- The main load-bearing side of a robot's upper arm. It joins the shoulder drive to the elbow bearing, and 8 mm rims are welded along its edge to form a box for a drive chain.
- Datum: the shoulder axis; the elbow axis is 781 mm along the arm.
- Shoulder: the drive's flange meets the outer face. It has eight M10 threads on a 72 mm circle and four 8 mm dowel holes on 84 mm. A 28 mm bush for the chain's shaft sits on the axis.
- Elbow: a bearing of 150 mm outside, with sixteen M6 screws on 128 mm. Its turning parts reach 108 mm across.
- The chain needs 62 mm either side of both axes.
- Six M4 threads for line clips on the outer face, in rows at 324 and 464 mm.
- A cheek of the turret stands 4 mm off the outer face. With the arm leaned fully back, 85° from upright, it covers the plate out to 373 mm.
- Peak shoulder torque 1,560 N m.
- The milling machine travels 1,100 mm.
- 40 a year.

This plate must weld to the rims and still hold two accurate seats, so I cut it from 15 mm 5052. After welding I face the outer side down to 12 mm, which trues the shoulder's seat, and mill the elbow's, in one set-up. It is 156 mm deep: 62 mm for the chain, 8 mm of air and 8 mm of rim on each side of the axis. At 937 mm long it fits the machine.

Four dowels can take the whole shoulder torque: 1,560 / (4 × 0.042) = 9.3 kN each, or 97 MPa on 8 × 12 mm of aluminium. The eight M10 screws clamp from inside, countersunk to stay clear of the chain's parts.

The elbow bearing centres in a recess 1 mm deep, which leaves 11 mm for its M6 threads. A 110 mm hole clears the turning parts. Two shallow V-grooves cross the outer face near the clip threads.

The inner row of clip threads is at 390 mm, not at the brief's 324 mm. With the arm leaned fully back, two of three threads at 324 mm would lie beside the turret's cheek, and the 4 mm there is too little for a clip and its line: the cheek would crush them. At 390 mm the row is 17 mm beyond the cheek's reach. Lines must leave the outer face there, and not run on towards the shoulder. I ask the lead engineer to correct the row's place in the brief.

The model, in FreeCAD:

```python
"""Arm wall."""

import math
import FreeCAD as App
import Part
from FreeCAD import Vector

X, Y = Vector(1, 0, 0), Vector(0, 1, 0)
PITCH = 19.05
UPPER_ARM = 41 * PITCH
LIMB_R = 78
LIMB_X = (26, 38)
ELBOW_BEARING, ELBOW_BEARING_X = (56, 108, 150), (37, 53)  # bore, race and outside
WALL_SEAMS, SEAM_DEPTH = (396, 470), 0.6  # the clip threads lie 6 nearer the shoulder, and clear the turret's cheek, which reaches 373
PIN_SEAT = 7.98  # press fit for ISO 2338 pins 8 m6


def polar(r, angle, centre=(0, 0)):
    return centre[0] + r * math.cos(math.radians(angle)), centre[1] + r * math.sin(math.radians(angle))


def bolt_circle(pcd, count, start=0, centre=(0, 0)):
    return [polar(pcd / 2, start + 360 * k / count, centre) for k in range(count)]


def grid(us, vs):
    return [(u, v) for u in us for v in vs]


def bore(shape, a, b, d, *centres):
    """Bores from a to b along x; the centres are (y, z)."""
    return shape.cut([Part.makeCylinder(d / 2, b - a, Vector(a, y, z), X) for y, z in centres])


def countersink(shape, a, d, *centres):
    """Countersinks for screws of diameter d whose heads bear at a and point along x."""
    return shape.cut([Part.makeCone(1.12 * d + 0.03, d / 2, 0.62 * d + 0.03, Vector(a, y, z), X) for y, z in centres])


LIMB_DOWELS = bolt_circle(84, 4)
LIMB_SCREWS = bolt_circle(72, 8, 22.5)  # M10, countersunk
WALL_SCREWS = grid((-58, 0, 58), [z - 6 for z in WALL_SEAMS])  # for the clips of accessory lines
ELBOW_RING_SCREWS = bolt_circle(128, 16, 11.25, (0, UPPER_ARM))  # M6


def limb_outline(x):
    """A link's outline: two ends of radius LIMB_R about the shoulder and the elbow."""
    r, top = LIMB_R, UPPER_ARM
    a, b = Vector(x, r, 0), Vector(x, r, top)
    c, d = Vector(x, -r, top), Vector(x, -r, 0)
    return Part.Face(Part.Wire([
        Part.LineSegment(a, b).toShape(),
        Part.Arc(b, Vector(x, 0, top + r), c).toShape(),
        Part.LineSegment(c, d).toShape(),
        Part.Arc(d, Vector(x, 0, -r), a).toShape(),
    ]))


def seam(face, at):
    corners = [(face, at - SEAM_DEPTH), (face - SEAM_DEPTH, at), (face, at + SEAM_DEPTH)]
    points = [Vector(x, -LIMB_R, z) for x, z in corners]
    return Part.Face(Part.makePolygon(points + points[:1])).extrude(Y * (2 * LIMB_R))


wall = limb_outline(LIMB_X[0]).extrude(X * (LIMB_X[1] - LIMB_X[0]))
wall = bore(wall, *LIMB_X, 28, (0, 0))
wall = bore(wall, *LIMB_X, PIN_SEAT, *LIMB_DOWELS)
wall = bore(wall, *LIMB_X, ELBOW_BEARING[1] + 2, (0, UPPER_ARM))
wall = bore(wall, ELBOW_BEARING_X[0], LIMB_X[1], ELBOW_BEARING[2] + 0.04, (0, UPPER_ARM))
wall = bore(wall, *LIMB_X, 11, *LIMB_SCREWS)
wall = countersink(wall, LIMB_X[0], 10, *LIMB_SCREWS)
wall = bore(wall, LIMB_X[0], ELBOW_BEARING_X[0], 6, *ELBOW_RING_SCREWS)
wall = bore(wall, *LIMB_X, 4, *WALL_SCREWS)
wall = wall.cut([seam(LIMB_X[1], z) for z in WALL_SEAMS])

result = wall.removeSplitter()
Part.show(result)
```
